- Cushions a robot's upper arm at the lower end of its swing.
- The arm is a 76 mm carbon tube. It starts 72 mm from the shoulder axis and is backed inside by a metal spigot from there on.
- The pad sits on a flat metal seat, 48 mm wide, running from 16 to 100 mm from the shoulder axis. At first contact the seat is parallel to the tube and 24 mm from its surface.
- Two pads share 960 N m, from a drive that pushes on at its limit.
- After contact the tube may move 12 mm closer before something else touches.
- Dry, dusty hall; 80 a year.

The tube should be caught only where the spigot backs it, between 72 and 100 mm from the axis. A pad 25 mm long fits there, centred about 86.5 mm out. Its share of the torque is then 480 / 0.0865 = 5.5 kN.

I use the seat's full 48 mm. Over 48 x 25 mm that is 4.6 MPa, which calls for hard rubber: NBR of 90 Shore A. How far it gives within the 12 mm is to be tested.

A flat pad would touch a carbon tube along a line, so the top is hollowed to R39, 1 mm over the tube's radius. The rubber is 24 mm thick under the middle and about 32 at the edges. The profile is constant, so a water jet cuts it from 25 mm sheet, and the pad is glued to its seat.

The model, in build123d:

```python
"""Stop pad."""

from build123d import *

PAD_L = 25
PAD_HOLLOW_R = 39
LOWER_PAD = dict(w=48, t=24)


def pad_outline(pad):
    """Seen along the tube, which lies in its hollow."""
    with BuildSketch() as outline:
        with Locations((0, -pad["t"] / 2)):
            Rectangle(pad["w"], pad["t"] + PAD_HOLLOW_R, align=(Align.CENTER, Align.MIN))
        with Locations((0, pad["t"] / 2 + PAD_HOLLOW_R)):
            Circle(PAD_HOLLOW_R, mode=Mode.SUBTRACT)
    return outline.sketch


pad = LOWER_PAD

with BuildPart() as piece:
    extrude(pad_outline(pad), PAD_L)

result = piece.part
```
